One double gear in a small reduction drive takes the slowest and hardest meshes. It turns freely on a fixed, hardened 1.5 mm pin. Datum: pin axis; z 0 is the face of the driven wheel that looks toward the output gear; mm.

- Driven by a pinion of 10 teeth, module 0.3, 20 degrees, shift +0.4, at 6.75 centres, spanning z -0.28 to 1.6. Ratio 3.5.
- Drives an output gear of 25 teeth, module 0.4, shift -0.4, at 7.0 centres, z -3.35 to -0.35. That gear's teeth already carry the backlash.
- Thrust faces lie at z -3.70 and 1.32.

The output gear carries 0.184 N m when the motor stalls against a jammed button, which will happen in service. The parts are greased and indoors. We need 500,000 a year, and the bore decides how well the teeth overlap.

At stall the output gear puts 0.184 N m/5 mm = 37 N on the small pinion. Over 3 mm of module 0.4 that is roughly 92 MPa in bending, and the flanks of the two meshes see an estimated 1,060 to 1,200 MPa. That calls for hardened 42CrMo4.

The pinion must run right up to the wheel, which leaves a hob no run-out. Metal injection moulding makes both in one piece.

The wheel has 35 teeth and is 1.25 mm wide; its backlash of 0.06 mm is taken here. The pinion has 10 teeth, a shift of +0.4 against undercut, and is 3.63 mm long. That leaves 0.07 mm to each thrust face.

The bore is 1.56 +-0.03 mm after hardening, close enough to keep the teeth in mesh under load. The gate sits in a dimple 0.45 mm deep, so its stub can't rub on the next gear.

The model, in build123d:

```python
"""Fourth cluster gear."""

import math
from build123d import *

MARGIN = 0.2
FINE, COARSE, PRESSURE_ANGLE, SHIFT = 0.3, 0.4, 20, 0.4
PINION_TEETH = 10
WHEEL_TEETH = 35
BACKLASH = 0.06  # comes off the wheels, so that the pinions keep a land on their tips
FRONT_DOWEL = dict(d=1.5, length=12, floor=4.55)
STEEL_BORE_PLAY = 0.06
OUTPUT_W = 3
WHEEL_W = 1.25
LAYER_GAP = 0.35
GEAR_PLAY = 0.07
OVERHANG = LAYER_GAP - GEAR_PLAY  # of a pinion past the wheel that it drives
PINION_4_L, PINION_L = (w + LAYER_GAP + OVERHANG for w in (OUTPUT_W, WHEEL_W))
GATE_AT, GATE_DIMPLE_D, GATE_DIMPLE = 3.1, 1.8, 0.45  # the gate's stub stays below the back of each cluster gear


def facing_down(z):
    return Plane((0, 0, z), x_dir=(-1, 0, 0), z_dir=(0, 0, -1))


def teeth(module, count, shift, thin=0.0):
    """An involute outline with a tooth on +x; thin is the backlash."""
    pressure = math.radians(PRESSURE_ANGLE)
    pitch = module * count / 2
    base, tip, root = pitch * math.cos(pressure), pitch + module * (1 + shift), pitch - module * (1.25 - shift)
    involute = lambda angle: math.tan(angle) - angle
    at_base = (module * (math.pi / 2 + 2 * shift * math.tan(pressure)) - thin) / (2 * pitch) + involute(pressure)
    half = lambda r: at_base - involute(math.acos(min(base / r, 1)))
    polar = lambda r, angle: (r * math.cos(angle), r * math.sin(angle))
    foot = max(base, root + 0.25 * module)
    radii = [foot + (tip - foot) * (k / 4) ** 1.5 for k in range(5)]
    step = 2 * math.pi / count
    with BuildSketch() as outline:
        with BuildLine():
            for middle in (k * step for k in range(count)):
                rising = [polar(r, middle - half(r)) for r in radii]
                falling = [polar(r, middle + half(r)) for r in reversed(radii)]
                Spline(*rising)
                ThreePointArc(rising[-1], polar(tip, middle), falling[0])
                Spline(*falling)
                ThreePointArc(falling[-1], polar(root, middle + step / 2), polar(foot, middle + step - half(foot)))
        make_face()
    return outline.sketch


pinion_module = COARSE
pinion_l = PINION_4_L
dowel = FRONT_DOWEL
play = STEEL_BORE_PLAY

bore_r = (dowel["d"] + play) / 2
with BuildPart() as gear:
    extrude(teeth(FINE, WHEEL_TEETH, -SHIFT, BACKLASH), amount=WHEEL_W)
    extrude(teeth(pinion_module, PINION_TEETH, SHIFT), amount=-pinion_l)
    with Locations(facing_down(-pinion_l)):
        CounterSinkHole(bore_r, bore_r + MARGIN, counter_sink_angle=60)
    with Locations((GATE_AT, 0, WHEEL_W)):
        Hole(GATE_DIMPLE_D / 2, GATE_DIMPLE)

result = gear.part
```
